A thin formed cover, 1.6 mm thick, has to be screwed to a flat carrier plate, but its wall is too thin for a thread. This block sits in the corner between them and gives the screw its hold.

Datum: the screw's axis, where it leaves the plate's rear face.

- Plate: flat, square to the axis. An M3 screw comes through it and stands 5.5 mm proud.
- Thread: a brass M3 insert for a 4 mm hole, 6 mm long, melted in from the plate's side. Its knurl is a little wider than the hole, and grips in the melted nylon.
- Cover wall: its inner face lies 8.1 mm from the axis at the plate, and leans 3° toward the axis going rearward.
- One shape must serve all six places, left and right.
- Load: 30 N, from lifting the whole suit by its cover with a jerk.
- Indoors, some sweat. 900 a year.

The block needs a round boss for the insert and as much area on the wall as it can get. I make the boss 9 mm in diameter and 10 mm long, which leaves 2.5 mm round the 4 mm hole, and widen it to 16 mm at the wall. About 16 × 10 mm of bonded face carries 30 N at 0.2 MPa.

The wall face leans by the same 3° as the cover, so the adhesive lies in an even film of 0.1 mm. The block is symmetric about the plane through axis and wall, so the left and right sides take the same piece.

It is laser-sintered in PA12, standing on its face. Many fit between larger pieces in one build, and the nylon takes a melted-in insert well. The hole runs right through, so powder falls out and the screw's tip has room.

The part in build123d (millimetres):

```python
"""Cover block. Bonded to the cover's wall; it holds an insert"""

import math
from build123d import *

PACK_DRAFT = 3
BOSS_D, BOSS_L, BLOCK_REACH, BLOCK_W = 9, 10, 8, 16
UP = (Align.CENTER, Align.CENTER, Align.MIN)


def sin(degrees):
    return math.sin(math.radians(degrees))


def cos(degrees):
    return math.cos(math.radians(degrees))


def peg(places, d, zs, mode=Mode.ADD):
    """A round boss or hole along each place's z."""
    with Locations(*[place * Pos(0, 0, zs[0]) for place in (places if isinstance(places, list) else [places])]):
        Cylinder(d / 2, zs[1] - zs[0], align=UP, mode=mode)


with BuildPart() as part:
    with BuildSketch():
        Circle(BOSS_D / 2)
        Polygon((0, -BOSS_D / 2), (BLOCK_REACH, -BLOCK_W / 2), (BLOCK_REACH, BLOCK_W / 2), (0, BOSS_D / 2), align=None)
    extrude(amount=BOSS_L)
    split(bisect_by=Plane((BLOCK_REACH, 0, 0), z_dir=(-cos(PACK_DRAFT), 0, -sin(PACK_DRAFT))))
    peg(Pos(), 4, (0, BOSS_L), Mode.SUBTRACT)

result = part.part
```
